We need 400 round covers a year that close a robot arm's base, turn with the arm and carry its shoulder. Heights count from the top of the bearing's inner race, 70 to 74 mm in diameter, on which the part lands. Inside the race a hub's face lies at −0.15 mm, with a 10 mm bore, M4 threads at (±22, ±8) mm and screw heads 1.65 mm high within a 26 mm circle. The fixed rim has a 104 mm bore and ends at +4.5 mm, where the top should be flush. Its deck lies at +1.1 mm, with a groove 5 mm wide and 2.5 mm deep at 49 mm radius, whose end arcs are centred 142.4° either side of the front. Rotation must stop at ±138°. The shoulder bracket needs two 3 mm pins at (±22, 0), and a stop bar two M2.5 screws, 32.5 and 39.5 mm to the front. A 10 × 5.3 mm plug passes 27.5 mm to the rear. Stall torque is 10 N m.

Flush with the rim and resting on the race, the part is 4.5 mm thick over the race. The upper 3 mm continues as a disc of 103.2 mm, which leaves 0.4 mm to the rim and to the deck.

I mill it from aluminium 6061-T6 plate, underside first, because the race's seat and the spigot are there. A 9.95 mm spigot centres it in the hub. Around the spigot a recess 28 mm across and 2 mm deep clears the screw heads.

The end stop is a solid lug under the disc, 4 mm wide and 5° to each side between its end centres. It reaches 2.2 mm into the groove and meets its ends at ±138°. Stall torque presses on it with 10 / 0.049 = 204 N, which is under 5 MPa of shear at its root.

The bracket's pins are pressed into 2.98 mm reamed holes, the M4 screws pass through to the hub, and a 12 mm hole takes the plug.

The model, in FreeCAD:

```python
"""Turntable."""

import math

import FreeCAD as App
import Part
from FreeCAD import Vector

UP = Vector(0, 0, 1)
DOWN = Vector(0, 0, -1)
CLEAR = {2.5: 2.7, 3: 3.4, 4: 4.5, 5: 5.5}
LEAD = 0.4
PIN_PRESS = 0.02


def both(values):
    return [sign * v for v in values for sign in (-1, 1)]


TABLE_Z = 58  # top of the turntable, from the underside of the arm's base; the part itself is drawn from the top of the race
BEARING_INNER = 74  # crossed roller ring RAU7005
PLATE_T = 4
SPIGOT_PLAY = 0.05
DRUM_H = TABLE_Z - PLATE_T
STOP_R = 49
LUG_W = 4
LUG_ARC = 5
GROOVE_DEPTH = 2.5
LUG_GAP = 0.3
TABLE_R, TABLE_T, TABLE_BOSS = 51.6, 3, 1.5
DECK_TOP = DRUM_H - TABLE_T - 0.4
PILOT_D = 10
PILOT_H = 2
TABLE_H = TABLE_T + TABLE_BOSS
HEAD_ROOM_D, HEAD_ROOM = 28, 2  # under the turntable, for the heads of the horn's screws
LUG_Z = PLATE_T + DECK_TOP - GROOVE_DEPTH + LUG_GAP - (TABLE_Z - TABLE_H)
CABLE_Y = 27.5
CABLE_HOLE = 12
TABLE_SCREWS = [(x, y) for x in both([22]) for y in both([8])]
TABLE_DOWELS = [(x, 0) for x in both([22])]
BAR_SCREWS = [(0, -32.5), (0, -39.5)]


def bore(points, d):
    """Cutters for holes through the table, from its top."""
    return [Part.makeCylinder(d / 2, TABLE_H, Vector(x, y, TABLE_H), DOWN) for x, y in points]


def turned(section):
    """Revolves a section of (radius, z) corners."""
    corners = [Vector(r, 0, z) for r, z in section]
    face = Part.Face(Part.makePolygon(corners + corners[:1]))
    return face.revolve(Vector(0, 0, 0), UP, 360)


def stop_arc(half_angle, width, z):
    """An arc with round ends, about the front of the base."""
    def at(radius, angle, ahead=0):
        a = math.radians(angle)
        return Vector(radius * math.cos(a) - ahead * math.sin(a), radius * math.sin(a) + ahead * math.cos(a), z)

    start, end = -90 - half_angle, -90 + half_angle
    inner, outer = STOP_R - width / 2, STOP_R + width / 2
    edges = [
        Part.Arc(at(outer, start), at(outer, -90), at(outer, end)).toShape(),
        Part.Arc(at(outer, end), at(STOP_R, end, width / 2), at(inner, end)).toShape(),
        Part.Arc(at(inner, end), at(inner, -90), at(inner, start)).toShape(),
        Part.Arc(at(inner, start), at(STOP_R, start, -width / 2), at(outer, start)).toShape(),
    ]
    return Part.Face(Part.Wire(edges))


SHOULDER_R = BEARING_INNER / 2
PILOT_R = (PILOT_D - SPIGOT_PLAY) / 2
TABLE_UNDERSIDE = [(PILOT_R - LEAD, -PILOT_H), (PILOT_R, LEAD - PILOT_H), (PILOT_R, HEAD_ROOM), (HEAD_ROOM_D / 2, HEAD_ROOM), (HEAD_ROOM_D / 2, 0),
                   (SHOULDER_R, 0), (SHOULDER_R, TABLE_BOSS), (TABLE_R, TABLE_BOSS)]

table = turned([(0, -PILOT_H), *TABLE_UNDERSIDE, (TABLE_R, TABLE_H - LEAD), (TABLE_R - LEAD, TABLE_H), (0, TABLE_H)])
lug = stop_arc(LUG_ARC, LUG_W, LUG_Z).extrude(UP * (TABLE_BOSS - LUG_Z))
table = table.fuse(lug).removeSplitter()

holes = bore(TABLE_SCREWS, CLEAR[4])
holes += bore(TABLE_DOWELS, 3 - PIN_PRESS)  # ream
holes += bore([(0, CABLE_Y)], CABLE_HOLE)
holes += bore(BAR_SCREWS, 2.5)  # tap
table = table.cut(holes).removeSplitter()

result = table
Part.show(result)
```
